Needed: 400 shafts a year for the direct-drive motors of a quadcopter that flies in rain. The datum is the top face of the motor's rotating bell, which carries both magnets and propeller. The bell's 8.00 mm bore runs from 0 to 7 mm below it, the upper bearing (8 x 19 x 6) from 7 to 13 mm, and the lower one from 28 to 34 mm. Under that come a 0.5 mm shim and a 0.7 mm retaining clip for a 6 mm groove, and at 39 mm a controller. Above the datum, a propeller hub with a 10 mm bore 2.2 mm deep needs centring. The propeller lifts the bell with 93 N, and a fast roll bends the shaft with 8.8 N m at the upper bearing.

Bending sets the strength: 8.8 N m on an 8 mm section gives 175 MPa, reversing as the rotor turns. No torque passes, since magnets and propeller share the bell. Type 420 stainless can be hardened and resists rain, so the shaft is turned with stock on its seats, hardened to 48 HRC and ground.

A head 9.96 mm across and 2 mm high sits on the bell. It centres the propeller and takes the lift on its shoulder, so the press fit doesn't have to.

The diameters fall in the order of assembly: 8.02 mm in the bell, 8.005 in the upper bearing and 7.99 in the lower, which slides on. The clip's groove, 6 mm across and 0.8 mm wide, lies below the lower bearing, where there is no bending. There the 93 N makes only 3 MPa. The shaft ends 2 mm above the controller.

The model, in build123d:

```python
"""Motor shaft, upright as in the motor: z = 0 lies 35 mm below the bell's top face."""

import math
from build123d import *

LEAD_IN = 0.5
BAY_TOP = 1
POST_TOP = 28
BEARING_D = 8
BEARING_W = 6
BELL_TOP = 35
PILOT_D, PILOT_H = 10, 2
CLIP_D = 6
CLIP_T = 0.7
CLIP_GROOVE = 0.8
SHAFT_END = -2
SHAFT_SHIM = (11, 8.1, 0.5)  # bears on the inner ring alone


def outline(corners):
    """A closed outline through corners (x, y) or (x, y, radius)."""
    points = [Vector(c[0], c[1]) for c in corners]
    bends = []
    for k, corner in enumerate(corners):
        here, radius = points[k], corner[2] if len(corner) > 2 else 0
        back, on = (points[k - 1] - here).normalized(), (points[(k + 1) % len(points)] - here).normalized()
        half = math.acos(max(-1, min(1, back.dot(on)))) / 2
        run = radius / math.tan(half)
        crown = here + (back + on).normalized() * (radius / math.sin(half) - radius) if radius else None
        bends.append((here + back * run, crown, here + on * run))
    with BuildSketch() as sketch:
        with BuildLine():
            for k, (start, crown, end) in enumerate(bends):
                if (bends[k - 1][2] - start).length > 1e-6:
                    Line(bends[k - 1][2], start)
                if crown is not None:
                    ThreePointArc(start, crown, end)
        make_face()
    face = sketch.sketch.face()
    return face if face.normal_at().Z > 0 else -face


def turned(profile, axis=Axis.Z):
    """The solid of a profile of (radius, station) about the Z or the X axis."""
    with BuildPart() as part:
        revolve(Plane.XZ * outline(profile if axis == Axis.Z else [(p[1], p[0], *p[2:]) for p in profile]), axis)
    return part.part


CLIP_Z, SHAFT_STEP = BAY_TOP - SHAFT_SHIM[2] - CLIP_T, POST_TOP - BEARING_W
SHAFT_PRESS, SHAFT_SEAT, SHAFT_SLIDE = BEARING_D + 0.02, BEARING_D + 0.005, BEARING_D - 0.01  # in the bell; k5 in the upper bearing; g6 in the lower

r, top = SHAFT_SLIDE / 2, BELL_TOP + PILOT_H

result = turned([(0, SHAFT_END), (r - 0.4, SHAFT_END), (r, SHAFT_END + 0.4), (r, CLIP_Z), (CLIP_D / 2, CLIP_Z), (CLIP_D / 2, CLIP_Z + CLIP_GROOVE), (r, CLIP_Z + CLIP_GROOVE),
               (r, SHAFT_STEP - 0.5), (SHAFT_SEAT / 2, SHAFT_STEP), (SHAFT_SEAT / 2, POST_TOP), (SHAFT_PRESS / 2, POST_TOP + 0.5),
               (SHAFT_PRESS / 2, BELL_TOP), (PILOT_D / 2 - 0.02, BELL_TOP), (PILOT_D / 2 - 0.02, top - LEAD_IN), (PILOT_D / 2 - LEAD_IN, top), (0, top)])
```
